Slices from an automatic doner machine fall onto this tray, which must hold strips 20 mm wide and wider while hot fat runs through into the pan below. It rests on the pan's level rim; measured from the machine's centre line and the base's front, the rim's sides lie at x = ±200 mm and its front at y = 20, two 6 mm locating pegs belong at x = ±193, y = 27, and stops on the pan's sides begin at y = 271. A turning hub reaches forward to y = 276, and a moving guard passes 17 mm above the rim from y = -27 back, within 190 mm of the centre line. Staff lift the tray out by hand every day to wash it; 200 are needed a year.

The tray must drain, stay put and wash easily, so it is one piece of 1.5 mm stainless 304, laser cut and folded, with its four corners welded tight.

The floor is 470 mm wide and overhangs the pan on both sides. Front and sides flare 50 mm outward and 37 mm up, which widens the catch. At y = -27 the front flare has risen only about 14 mm, so the guard passes over it. Between x = ±196 the back has no upstand, so slices can slide in from the cone's side.

A 12 mm lip folds down at the back into the pan. Its rear face is at y = 273.5, which leaves 2.5 mm to the hub. Beside the lip the tray ends at 270.5, just ahead of the pan's stops. Two 6 mm holes take the pegs, which are welded in and dressed flush.

Eighty-four 10 mm holes at 30 mm pitch drain the fat; a strip 20 mm wide can't drop flat through them.

Beside the lip, the level floor reaches past the pan's rim, from x = ±200 out to ±235. With an open back edge, fat could run off 35 mm of it on each side and miss the pan. So each side has a 10 mm upstand there, folded up from the floor, with its rear face at y = 270.5. It runs from x = ±196, which is 4 mm inside the rim, to the side flare and is welded to it.

The part in build123d (millimetres):

```python
"""Tray."""

import math
from build123d import *

Z = Vector(0, 0, 1)
SIDES = (1, -1)  # right, left
SHEET = 1.5
BEND_R = {1: 1, 1.5: 1.5, 2: 2, 3: 4, 5: 6}  # inside radius for each thickness
EDGE_BREAK, SHORT_EDGE = 0.3, 10  # outer panels are brushed in the flat, and small sheet pieces tumbled
DECK = 250
PAN_HALF = 194
PAN_Y = (26, 584)
PAN_LEAN = 12
PEG_D = 6
PEG_L = 12
TRAY_HALF, TRAY_Y, TRAY_Z, FLARE_OUT, FLARE_UP = 235, (-10, 272), 279, 50, 37
STRAINER_D, STRAINER_PITCH, STRAINER_COUNT, STRAINER_Y = 10, 30, (12, 7), 150
FLIP = Rot(180, 0, 0)
PEG_IN = PEG_D / 2 + SHEET + 0.5 - (TRAY_Z + SHEET - PEG_L - DECK) * math.tan(math.radians(PAN_LEAN))
TRAY_PEGS = [Pos(s * (PAN_HALF - PEG_IN), PAN_Y[0] + PEG_IN, TRAY_Z + SHEET) * FLIP for s in SIDES]  # they stand in the pan's front corners
HIGH = (Align.CENTER, Align.CENTER, Align.MAX)
CUT = Mode.SUBTRACT


def holes(places, d, depth):
    with Locations(*places):
        Cylinder(d / 2, depth, align=HIGH, mode=CUT)


def outline(points, plane=Plane.XY):
    """A face through points (x, y), or (x, y, radius) where the corner is round."""
    with BuildSketch() as sketch:
        Polygon(*[p[:2] for p in points], align=None)
        for x, y, radius in (p for p in points if len(p) > 2):
            fillet(sketch.vertices().sort_by_distance((x, y, 0))[0], radius)
    return sketch.face().moved(plane.location)


def rectangle(x0, x1, y0, y1, radius=None):
    return [(x, y, radius) if radius else (x, y) for x, y in ((x0, y0), (x1, y0), (x1, y1), (x0, y1))]


def sheet_face(points, into):
    """The face through points (x, y, z), or (x, y, z, radius), square to into."""
    plane = Plane(origin=tuple(points[0])[:3], z_dir=into)
    return outline([(*tuple(plane.to_local_coords(Vector(*tuple(p)[:3])))[:2], *tuple(p)[3:]) for p in points], plane)


def flat(points, into, t):
    """The flat from which flanges are folded: points give one face, and the metal lies toward into."""
    face = sheet_face(points, into)
    extrude(face, t, dir=into)
    return face.center(), Vector(into), t


def flange(parent, a, b, reach, points=None, relief=None):
    """Folds a leg from the parent's edge a to b, as far as reach; points give its outline if it is no rectangle."""
    (middle, into, t), a, b = parent, Vector(a), Vector(b)
    edge, way = (b - a).normalized(), reach.normalized()
    out = into.cross(edge) * math.copysign(1, (a - middle).dot(into.cross(edge)))
    angle = math.atan2(way.dot(into), way.dot(out))
    radius = BEND_R[t] + t if angle > 0 else -BEND_R[t]
    back, leg_into = radius * math.tan(angle / 2), into * math.cos(angle) - out * math.sin(angle)
    before, after = relief if isinstance(relief, list) else [BEND_R[t] + t if relief is None else relief] * 2
    root_a, root_b = a - out * back, b - out * back
    extrude(sheet_face([root_a - edge * before, root_b + edge * after, b + edge * after, a - edge * before], into), t, dir=into, mode=CUT)
    section = sheet_face([root_a, root_b, root_b + into * t, root_a + into * t], out)
    revolve(section, Axis(root_a + into * radius, out.cross(into) * math.copysign(1, angle)), abs(math.degrees(angle)))
    leg = sheet_face(points or [a, b, b + reach, a + reach], leg_into)
    leg = leg.split(Plane(origin=a + way * back, z_dir=way))
    extrude(leg, t, dir=leg_into)
    return leg.center(), leg_into, t


def break_edges(panel, size, stopped=False):  # round holes and short reliefs are drawn plain
    """Chamfers the cut edges on both faces. stopped: the outline's chamfers end short of its corners and bends."""
    if not size:
        return
    normals = {}
    for face in panel.faces():
        for edge in face.edges():
            normals.setdefault(edge, []).append(face.normal_at(edge @ 0))
    square = [edge for edge, pair in normals.items() if edge.length > SHORT_EDGE and not edge.is_closed and abs(pair[0].dot(pair[-1])) < 0.001]
    openings = {edge for face in panel.faces() for wire in face.inner_wires() for edge in wire.edges()}
    if running := [edge for edge in square if edge in openings or not stopped]:
        chamfer(running, size)
    if straight := [edge for edge in square if stopped and edge not in openings and edge.geom_type == GeomType.LINE]:
        sections = [Face(Wire.make_polygon([edge @ 0 + (edge % 0 * 2 + normal * s) * size for s in SIDES for normal in normals[edge]])) for edge in straight]
        add([Solid.extrude(section, edge % 0 * (edge.length - 4 * size)) for section, edge in zip(sections, straight)], mode=CUT)


edge_break = EDGE_BREAK

(y0, y1), seam, inset, upstand = TRAY_Y, 0.9, 2, 10
with BuildPart() as tray:
    floor = flat([(x, y, 0) for x, y in rectangle(-TRAY_HALF, TRAY_HALF, y0, y1)], Z, SHEET)
    for s in SIDES:
        x, rim = s * TRAY_HALF, s * (TRAY_HALF + FLARE_OUT)
        flange(floor, (x, y0 + inset, 0), (x, y1 - 3 - inset, 0), Vector(s * FLARE_OUT, 0, FLARE_UP), [(x, y0 + seam, 0), (x, y1 - 3, 0), (rim, y1 - 3, FLARE_UP, 3), (rim, y0 - FLARE_OUT + seam, FLARE_UP)])
    x, rim = TRAY_HALF - seam, TRAY_HALF + FLARE_OUT - seam
    flange(floor, (inset - TRAY_HALF, y0, 0), (TRAY_HALF - inset, y0, 0), Vector(0, -FLARE_OUT, FLARE_UP), [(-x, y0, 0), (x, y0, 0), (rim, y0 - FLARE_OUT, FLARE_UP), (-rim, y0 - FLARE_OUT, FLARE_UP)])
    flange(floor, (-PAN_HALF + 1, y1, 0), (PAN_HALF - 1, y1, 0), -Z * 12, relief=TRAY_HALF)  # reaches into the pan and stiffens the back edge; the pegs locate the tray
    rear, foot = y1 - SHEET, TRAY_HALF - SHEET * math.hypot(FLARE_OUT, FLARE_UP) / FLARE_UP - 0.1  # the upstands' ends follow the flares' upper faces from here
    for s in SIDES:  # upstands keep the fat from running off the back edge outside the pan; their corners are welded shut, but drawn as folded
        a, b, tip = s * (PAN_HALF + 2), s * (TRAY_HALF - inset), s * (foot + upstand * FLARE_OUT / FLARE_UP)
        flange(floor, (a, rear, 0), (b, rear, 0), Z * upstand, [(a, rear, 0), (s * foot, rear, 0), (tip, rear, upstand), (a, rear, upstand, 3)], relief=[BEND_R[SHEET] + SHEET, inset])
    holes([Pos(0, 0, -TRAY_Z) * at * FLIP for at in TRAY_PEGS], PEG_D, SHEET)  # the pegs are plug welded and dressed flush
    with Locations((0, STRAINER_Y, 0)), GridLocations(STRAINER_PITCH, STRAINER_PITCH, *STRAINER_COUNT):
        Hole(STRAINER_D / 2, SHEET)
    if edge_break:
        chamfer(tray.edges(Select.LAST).filter_by(GeomType.CIRCLE), edge_break)
    break_edges(tray, edge_break, stopped=True)

result = tray.part
```
